A guided air cylinder draws parts off a belt, and has to go back on its post with the same heading after each service. This piece joins cylinder and post. Datum: the post's axis, y along the cylinder.
- Post: T-slot profile, 40 mm square, core tapped M8. The slot in the middle of each side is 10 mm wide over its outer 5 mm.
- Cylinder underside: flat, 42 mm wide, four M6 threads 12 mm deep at x = ±14, y = 38 and 98. Two 6 mm dowels stand out of it at (-14, -68) and (14, 68); their distance varies by 0.18 mm.
- The blade works 425 mm in front of the post and should return within 0.2 mm sideways.
- A jam puts up to 295 N along y, 44 mm below the cylinder's underside.
- Five a year.

Repeatable heading is the point, so the two dowels locate and the screws only clamp.

The first dowel enters a round hole of 6.02 mm. The second enters a slot 6.05 mm wide that points at the first and leaves 1 mm each way, so the 0.18 mm of scatter can't jam it. The play comes to about 0.035 mm each way over 139 mm, or 0.1 mm each way at the blade. From one refit to the next that is up to 0.2 mm, just what is allowed, so neither the hole nor the slot may come out wider.

The body is flat bar, 6061-T6, 50 x 10 mm, sawn to 190 mm and anodised. It ends 12 mm beyond the outermost dowel and screws. Four 6.6 mm holes pass M6 screws from below, clear of the post.

A countersunk M8 screw holds it to the core, flush under the cylinder. Two 10 mm holes take pins that drop into the post's slots and stop it turning. The post's end lies 34 mm above the jam's line, so a jam gives 295 x 0.034 = 10 N m there, or 500 N at the post's edge, well within the M8 screw's clamping force.

The part in CadQuery (millimetres):

```python
"""Ejector saddle. Lies on the end of the post, and sets the cylinder's height, pitch and heading."""

import math

import cadquery as cq

CLEAR = {4: 4.5, 5: 5.5, 6: 6.6, 8: 9}  # ISO 273 clearance holes
PROFILE = 40
SLOT = 10
LIP = 5
SLOT_PINS = [(0, way * (PROFILE - LIP) / 2) for way in (1, -1)]
SADDLE_W = 50
SADDLE_T = 10
SADDLE_SPAN = (-80, 110)
DOWEL_D = 6
DOWEL_HOLE, DOWEL_SLOT, DOWEL_FLOAT = DOWEL_D + 0.02, DOWEL_D + 0.05, 1  # slip fits in the saddle, and the room each way along the slot
EJECTOR_HOLES, EJECTOR_DOWELS = [(x, y) for x in (-14, 14) for y in (38, 98)], [(-14, -68), (14, 68)]  # from the post
HEADS = {  # diameter, height, key
    "ISO7380": {4: (7.6, 2.2, 2.5), 5: (9.5, 2.75, 3), 6: (10.5, 3.3, 4)},
    "ISO4762": {4: (7, 4, 3), 5: (8.5, 5, 4), 6: (10, 6, 5), 8: (13, 8, 6)},
    "ISO10642": {8: (17.9, 4.95, 5)}, "ISO4017": {5: (8, 3.5, 0), 8: (13, 5.3, 0)}, "ISO4026": {6: (6, 0, 3)},
}


def dowel_slot_angle():
    """Points at the first dowel, so that the second sets the heading alone, whatever their distance."""
    (x0, y0), (x1, y1) = EJECTOR_DOWELS
    return math.degrees(math.atan2(y1 - y0, x1 - x0))


result = (
    cq.Workplane("XY", origin=(0, SADDLE_SPAN[0], 0))
    .box(SADDLE_W, SADDLE_SPAN[1] - SADDLE_SPAN[0], SADDLE_T, centered=(True, False, False))
    .faces(">Z")
    .workplane(origin=(0, 0, 0))
    .pushPoints(EJECTOR_HOLES)
    .hole(CLEAR[6])
    .pushPoints(EJECTOR_DOWELS[:1])
    .hole(DOWEL_HOLE)
    .pushPoints(EJECTOR_DOWELS[1:])
    .slot2D(2 * DOWEL_FLOAT + DOWEL_SLOT, DOWEL_SLOT, dowel_slot_angle())
    .cutThruAll()
    .pushPoints(SLOT_PINS)
    .hole(SLOT)
    .pushPoints([(0, 0)])
    .cskHole(CLEAR[8], HEADS["ISO10642"][8][0], 90)
)
```
